In a robot's hollow wrist, this shaft takes the drive from a mitre gear and turns the ring gear that carries the torch.

- Datum: the point where the mitre gears' axes cross; z runs along this shaft.
- The mitre gear has an 8 mm bore from z = 8.5 to 15 and a keyway for a 2 mm key, 6 mm long.
- Two 10 × 22 × 6 ball bearings stand at z = 15 to 21 and 53.5 to 59.5. Their inner rings must be tight, and a spacer between these keeps them apart.
- The ring gear has 77 teeth of module 1, 20°, from z = 66 to 76. Its axis is 47 mm away.
- The end beside the ring gear goes in through a 20 mm bore.
- Peak torque at the ring gear is 10 N m, 4 N m rated; this shaft turns at up to 460 rpm, both ways, in grease.
- Mesh play: 0.02 mm, set by turning the eccentric sleeve that holds the bearings.
- 300 a year.

The centre distance settles the teeth: 2 × 47 / 1 − 77 = 17, which a 20° hob can cut with hardly any undercut. Over the tips the gear is 19 mm, so it passes the 20 mm bore.

Gear and shaft are one piece of 42CrMo4. A separate gear this small would have little left between keyway and tooth root. At the peak the teeth carry 10 / 0.0385 = 260 N. Bending is 260 / (10 × 1 × 0.30) = 87 MPa. Each of its teeth meshes 4.5 times as often as one of the ring gear's, so they are hardened.

They are 11 mm wide, from z = 65 to 76, and overlap the ring gear by 1 mm. Behind them a 13 mm shoulder stops the upper bearing at 59.5 mm and lies below the tooth roots, so the hob runs out freely. The bearing seats are ground to 10 mm m5. The mitre gear's seat is 8.02 mm for a press fit, with a key seat open at the end.

CAD program (CadQuery, mm):

```python
"""T pinion."""

import math
import cadquery as cq


def polar(radius, angle):
    return radius * math.cos(math.radians(angle)), radius * math.sin(math.radians(angle))


M5 = 0.01
KEYWAY = {2: 1.0, 3: 1.4, 4: 1.8, 6: 2.8, 10: 3.3}  # DIN 6885: depth in the hub, by the key's width
KEY_PLAY = 0.2  # over the key's back
T_MESH = dict(module=1, pinion=17, backlash=0.02)  # set by the eccentric sleeve
MITRE = dict(toe=8.5, back=15, shaft=8, key=2)
ECCENTRIC = dict(span=(MITRE["back"], 60))
PINION_SHOULDER = ECCENTRIC["span"][1] - 0.5
PINION_Z = (65, 76)
PINION_TIP = T_MESH["module"] * (T_MESH["pinion"] / 2 + 1)
MITRE_SEAT = MITRE["shaft"] + 0.02
T_PINION_PROFILE = (
    (0, MITRE["toe"]),
    (3.7, MITRE["toe"]),
    (MITRE_SEAT / 2, 8.8),
    (MITRE_SEAT / 2, MITRE["back"]),
    (4.7, MITRE["back"]),
    (5 + M5 / 2, 15.3),
    (5 + M5 / 2, PINION_SHOULDER),
    (6.5, PINION_SHOULDER),
    (6.5, PINION_Z[0]),
    (PINION_TIP, PINION_Z[0]),
    (PINION_TIP, PINION_Z[1]),
    (0, PINION_Z[1]),
)
KEY_L = {2: 6, 3: 6}


def half_tooth(module, teeth, backlash, radius):
    """Half the angle that a 20 degree involute tooth takes at that radius, in degrees."""
    pitch, pressure = module * teeth / 2, math.radians(20)
    roll = math.acos(min(pitch * math.cos(pressure) / radius, 1))
    return math.degrees((math.pi * module - backlash) / (4 * pitch) + math.tan(pressure) - pressure - math.tan(roll) + roll)


def cut_teeth(body, mesh, teeth, span):
    """Cuts the gaps of a spur gear; a tooth stands on +x."""
    module = mesh["module"]
    root, tip = module * (teeth / 2 - 1.25), module * (teeth / 2 + 1.25)
    low = max(root, module * teeth / 2 * math.cos(math.radians(20)))
    radii = (root, low, (low + tip) / 2, tip)
    halves = [half_tooth(module, teeth, mesh["backlash"], r) for r in radii]
    near = [polar(r, a) for r, a in zip(radii, halves)]
    far = [polar(r, 360 / teeth - a) for r, a in zip(radii, halves)]
    gap = (
        cq.Workplane("XY", origin=(0, 0, span[0]))
        .moveTo(*near[3])
        .threePointArc(near[2], near[1])
        .lineTo(*near[0])
        .lineTo(*far[0])
        .lineTo(*far[1])
        .threePointArc(far[2], far[3])
        .close()
        .extrude(span[1] - span[0])
    )
    for k in range(teeth):
        body = body.cut(gap.rotate((0, 0, 0), (0, 0, 1), 360 * k / teeth))
    return body


def keyway_top(hub):
    return hub["shaft"] / 2 + KEYWAY[hub["key"]]


def key_top(hub):
    return keyway_top(hub) - KEY_PLAY


def key_plane(hub, tip):
    """The floor of a key's seat, from the shaft's end inward."""
    return cq.Plane(origin=(key_top(hub) - hub["key"], 0, tip), xDir=(0, 0, 1), normal=(1, 0, 0))


def key_seat(hub, tip):
    return cq.Workplane(key_plane(hub, tip)).slot2D(2 * KEY_L[hub["key"]], hub["key"]).extrude(5)


pinion = cq.Workplane("XZ").polyline(T_PINION_PROFILE).close().revolve(360, (0, 0), (0, 1))
pinion = pinion.cut(key_seat(MITRE, MITRE["toe"]))
pinion = cut_teeth(pinion, T_MESH, T_MESH["pinion"], PINION_Z)

result = pinion
```
